Two of these catch the teeth of a ratchet wheel in a strap tensioner, one to drive it and one to hold it, so 6,000 are needed a year. The pawl swings on a 5.95 mm pin, 41 mm from the wheel's axis, and pushes a tooth 36 degrees further round. The wheel is 8 mm thick, with 14.4 degrees between teeth, a root radius of 19 mm and a tip radius of 22 mm. Its driving faces lean 23 degrees from the radius and end in 1.05 mm root fillets. A leaf spring presses on the pawl's back about 15 mm from the pin, along a line 5 mm from the pin's centre. The push reaches 2.7 kN. The pawl sits in a slot at least 8.4 mm wide, oiled but open to dust.

One outline serves both places, which doubles the batch and leaves one spare to stock. It is milled from 42CrMo4 and hardened to 52 HRC, as the nose rubs over every tooth.

The pawl is 8 mm thick, so it bears on the wheel's full width. Its nose face lies flat on the leaning tooth and is 3.6 mm high, a little more than the tooth. At mid-face the push passes 2 mm to the wheel's side of the pin, so load pulls the pawl in instead of throwing it out.

Behind the nose the belly is hollowed to clear the next tooth. About 3 mm of depth remains there; with the push at mid-face, 110 MPa of compression and 280 MPa of bending together give roughly 390 MPa, which the hardened steel bears. The back is straight for the spring. A boss of 5 mm radius round the 6.2 mm hole leaves 1.9 mm of wall.

The model, in CadQuery:

```python
"""Pawl."""

from math import cos, radians, sin
import cadquery as cq


def polar(r, angle, about=(0, 0)):
    return about[0] + r * cos(radians(angle)), about[1] + r * sin(radians(angle))


ROOT_R = 19
ROOT_FILLET = 1.05
WHEEL_W = 8
TOOTH_LEAN, NOSE_GAP = 23, 0.12  # the face is a little steeper than the pawl's swing, so the load can't throw the pawl out
PAWL_R, PAWL_ANGLE, PAWL_REACH, PAWL_BOSS = 41, 20.5, 36, 5  # the pin's radius and angle about the wheel's axis; the nose leads it by PAWL_REACH degrees
PIN_D = 6
DRIVE_PIN = polar(PAWL_R, PAWL_ANGLE)


def rounded(corners):
    """A plate, as thick as the wheel, from corners (x, y, radius)."""
    plate = (
        cq.Workplane("XY", origin=(0, 0, -WHEEL_W / 2))
        .polyline([c[:2] for c in corners])
        .close()
        .extrude(WHEEL_W)
    )
    for x, y, r in corners:
        if r:
            plate = plate.edges("|Z").edges(cq.selectors.NearestToPointSelector((x, y, 0))).fillet(r)
    return plate


def pawl_body():
    """About its pin, with its nose in a tooth gap; the wheel's axis lies toward -x and -y."""
    nose, centre = PAWL_ANGLE + PAWL_REACH, (NOSE_GAP - DRIVE_PIN[0], -DRIVE_PIN[1])
    root = polar(ROOT_R, nose, centre)
    crest = polar((PAWL_BOSS - root[1]) / sin(radians(nose + TOOTH_LEAN)), nose + TOOTH_LEAN, root)
    arm = rounded([(0, PAWL_BOSS, 0), (*crest, 0.3), (*root, ROOT_FILLET), (*polar(6, 5, root), 6), (*polar(PAWL_BOSS, 252), 0), (0, 0, 0)])
    boss = cq.Workplane("XY", origin=(0, 0, -WHEEL_W / 2)).circle(PAWL_BOSS).extrude(WHEEL_W)
    return arm.union(boss)


pawl = pawl_body().faces(">Z").workplane(origin=(0, 0, 0)).hole(PIN_D + 0.2)

result = pawl
```
